This is the signal contact that tells a charging station when to switch off, so it must part before the power contacts do.

All distances are from the shoulder in the block that stops the pin going forward. The earth contact reaches 28 mm, and the metal of the live pins 24 mm. Yours must make contact at least 2 mm after the live ones. The standard asks for a 3 mm nose, and the hole for it is 3.3.

Behind the shoulder the bore is 6.7 mm, widening to 6.9 over 11.5 mm; no water may get past the pin there. At 6.9 mm behind the shoulder a tube, 4.2 inside and 6.3 outside, holds the pin from the rear and continues to 26 mm. The wire is 0.5 to 1 mm², crimped, carrying 2 A at most. Plugging can press it straight back with 100 N. We make 10,000 a year.

At 2 A the 7 mm² nose carries under 0.3 A/mm², so conductivity doesn't matter and free-cutting brass C360 does, turned from bar and silver-plated. Hard from the bar it can crack in the crimp, so the crimp barrel must be annealed before plating.

The nose is 21 mm long, which puts it 3 mm behind the live metal. Its end is chamfered 0.8 to find the sleeve.

A 6.5 mm collar, 6.9 long, sits between shoulder and tube. Its groove goes down to 4.6 mm and is 2.1 wide for a 4.5 x 1.5 O-ring, squeezed 28% in the bore. A push of 100 N bears on the tube at about 7 MPa and stresses the nose to 14 MPa.

The crimp barrel is 3.2 mm outside, 0.5 clear of the tube all round, with a 1.6 bore 6 mm deep. A 1 mm hole in its side shows whether the strands are home.

CAD program (build123d, mm):

```python
"""CP pin."""

from build123d import *

FACE_Z = 6
PIN_SETBACK = 4
WELL_Z = 38
PILOT_PIN = dict(nose=3, collar=6.5, root=4.6, cord=1.5, barrel=3.2, bore=1.6, length=8)  # 0.5 to 1 mm2
PIN_COLLAR_L, GLAND_RATIO, PIN_EDGE, PIN_POINT, BARREL_FLOOR, SIGHT_Z, SIGHT_D = 6.9, 1.4, 0.3, 0.8, 2, 10.5, 1
NOSE_L = WELL_Z - FACE_Z - PIN_SETBACK
CP_SHORT = 7
DRILL_POINT = 0.18
STUD_L, STUD_D, STUD_NECK, STUD_NECK_L = 2.8, 3.4, 2.4, 1.5
UP = (Align.CENTER, Align.CENTER, Align.MIN)


def level(z):
    return Plane.XY.offset(z)


def contact_pin(reach, nose, collar, root, cord, barrel, bore, length, stud=False):
    """Nose, collar with its O-ring groove, and crimp barrel with a sight hole. The collar's front is z = 0."""
    with BuildPart() as pin:
        Cylinder(collar / 2, PIN_COLLAR_L, align=UP)
        chamfer(pin.edges().filter_by(GeomType.CIRCLE), PIN_EDGE)
        Cylinder(barrel / 2, PIN_COLLAR_L + length, align=UP)
        chamfer(pin.edges().sort_by(Axis.Z)[-1], PIN_EDGE)
        with Locations(level(-reach)):
            Cylinder(nose / 2, reach, align=UP)
        if stud:  # for live pins only, to key their insulating tips; not used here
            with Locations(level(-reach - STUD_L)):
                Cylinder(STUD_NECK / 2, STUD_L, align=UP)
                Cylinder(STUD_D / 2, STUD_L - STUD_NECK_L, align=UP)
        else:
            chamfer(pin.edges().sort_by(Axis.Z)[0], PIN_POINT)
        with BuildSketch(Plane.XZ):
            with Locations((root / 2, PIN_COLLAR_L / 2)):
                Rectangle(cord, GLAND_RATIO * cord, align=(Align.MIN, Align.CENTER))
            with Locations((0, PIN_COLLAR_L + BARREL_FLOOR)):
                Polygon((0, -DRILL_POINT * bore), (bore / 2, 0), (bore / 2, length), (0, length), align=None)
        revolve(mode=Mode.SUBTRACT)
        with BuildSketch(Plane.YZ), Locations((0, SIGHT_Z)):
            Circle(SIGHT_D / 2)
        extrude(amount=barrel, mode=Mode.SUBTRACT)
    return pin.part


result = contact_pin(NOSE_L - CP_SHORT, **PILOT_PIN)
```
